- One cord carries two knee slings and runs round this wheel, so that one sling rises as the other sinks.
- Datum: the wheel's axis and middle plane.
- Cord: 6 mm, braided. Both runs leave on the same side, up to 4 degrees out of the middle plane.
- Load: 83 N in each run. The cord moves 60 mm each way, up to 60 times a minute.
- Post: steel, 13.84 across, with 14.4 mm between its flange and the guard below.
- Guard: two fingers stand 31.5 from the axis.
- It hangs above the patient: quiet, with no grease.
- 150 a year.

Running dry on a steel post settles the material: acetal needs no bush and no grease. The two runs press with 167 N on a bore 14 across and 14 long, under 1 N/mm². At 150 a year it is turned from bar, grooved and reamed.

The rim is 60 across, which leaves 1.5 to the fingers, too little for a 6 mm cord to slip through. The groove's floor has a radius of 3.5, so the cord lies in it without being pinched, 26 from the axis. The flanks flare by 20 degrees and end in 1 mm lips. A cord that leaves 4 degrees askew therefore doesn't rub on an edge. A width of 14 leaves 0.4 of end play on the post, and the bore has 0.16 of play.

The part in build123d (millimetres):

```python
"""Balance wheel."""

import math
from build123d import *

def sin(angle):
    return math.sin(math.radians(angle))


def cos(angle):
    return math.cos(math.radians(angle))


def polar(radius, angle, centre=(0, 0)):
    return centre[0] + radius * cos(angle), centre[1] + radius * sin(angle)


CORD_D = 6
GROOVE_FLARE, GROOVE_LIP = 20, 1
BALANCE_R = 26
BALANCE_W = 14
BALANCE_BORE = 14


def turned(profile, mode=Mode.ADD):
    """Revolves (radius, z) points about z; a third number is the radius of an arc that ends at that point."""
    with BuildSketch(Plane.XZ) as section:
        with BuildLine():
            for a, b in zip(profile, profile[1:] + profile[:1]):
                RadiusArc(a[:2], b[:2], b[2]) if len(b) > 2 else Line(a[:2], b)
        make_face()
    revolve(section.sketch, Axis.Z, mode=mode)


def sheave(bore, rim, width, pitch_r, rope):
    """The profile of a wheel with a round groove for a cord, flared and with round lips."""
    r, w, centre = rope / 2 + 0.5, width / 2, pitch_r + 0.5
    lip = rim - GROOVE_LIP, (r + GROOVE_LIP + (rim - GROOVE_LIP - centre) * sin(GROOVE_FLARE)) / cos(GROOVE_FLARE)
    (x0, z0), (x1, z1) = polar(r, 90 + GROOVE_FLARE, (centre, 0)), polar(GROOVE_LIP, GROOVE_FLARE - 90, lip)
    return [(bore / 2 + 0.5, -w), (rim - 0.5, -w), (rim, 0.5 - w), (rim, -lip[1]), (x1, -z1, -GROOVE_LIP), (x0, -z0), (centre - r, 0, r), (x0, z0, r), (x1, z1), (rim, lip[1], -GROOVE_LIP),
            (rim, w - 0.5), (rim - 0.5, w), (bore / 2 + 0.5, w), (bore / 2, w - 0.5), (bore / 2, 0.5 - w)]


BALANCE_RIM = BALANCE_R + 4
BALANCE_WHEEL = sheave(BALANCE_BORE, BALANCE_RIM, BALANCE_W, BALANCE_R, CORD_D)

with BuildPart() as wheel:
    turned(BALANCE_WHEEL)

result = wheel.part
```
